- The pivot on which a hand grip's yoke turns, against friction, so that it stays where the patient puts it. It also sets the springs that make the friction.
- It stands on a flat steel seat, held by an M5 x 20 button-head screw through its middle.
- Stacked round it, from the seat: a friction washer, 2 mm thick, bore 8.4; the yoke, 4 mm thick, bore 8.1; three disc springs in series, 16 mm outside, bore 8.2.
- Each spring is 1.25 mm high when free, and gives the wanted 950 N at 1.0 mm. The last one turns its small end outward, and the sleeve must hold it.
- The yoke turns by hand, now and then.
- 300 a year, in view, wiped with disinfectant.

If the screw squeezed the springs directly, the friction would depend on the fitter's feel. A headed sleeve takes that away: the screw clamps it hard on the seat, and its length alone sets the springs. That length is 2 + 4 + 3 x 1.0 = 9 mm.

The shank is 7.97 mm thick, a running fit in the yoke's 8.1 mm bore. A 5.2 mm hole passes the screw. The head is 14 mm wide and 4 mm thick; the last spring bears on it near its 8.2 mm bore, so the head covers that edge amply and the screw's head sits on top. With 13 mm of sleeve, the 20 mm screw has 7 mm left for its thread.

It is turned from free-cutting brass, which runs well against a steel yoke without grease, and is faced to length, the one size that matters. Plating keeps it bright.

The part in CadQuery (millimetres):

```python
"""Grip sleeve."""

import cadquery as cq

PIVOT_SLEEVE_D, PIVOT_SLEEVE_BORE, PIVOT_HEAD_D, PIVOT_HEAD_T = 8, 5.2, 14, 4
YOKE_T = 4
WASHER_T = 2
DISC_FITTED = 1
DISC_COUNT = 3
GRIP_SLEEVE_L = WASHER_T + YOKE_T + DISC_COUNT * DISC_FITTED

length = GRIP_SLEEVE_L
d = PIVOT_SLEEVE_D - 0.03

sleeve = (
    cq.Workplane("XY")
    .circle(d / 2)
    .extrude(length)
    .faces("<Z")
    .edges()
    .chamfer(0.3)
    .faces(">Z")
    .workplane()
    .circle(PIVOT_HEAD_D / 2)
    .extrude(PIVOT_HEAD_T)
    .faces(">Z")
    .edges()
    .chamfer(0.3)
    .faces(">Z")
    .workplane()
    .hole(PIVOT_SLEEVE_BORE)
)

result = sleeve
```
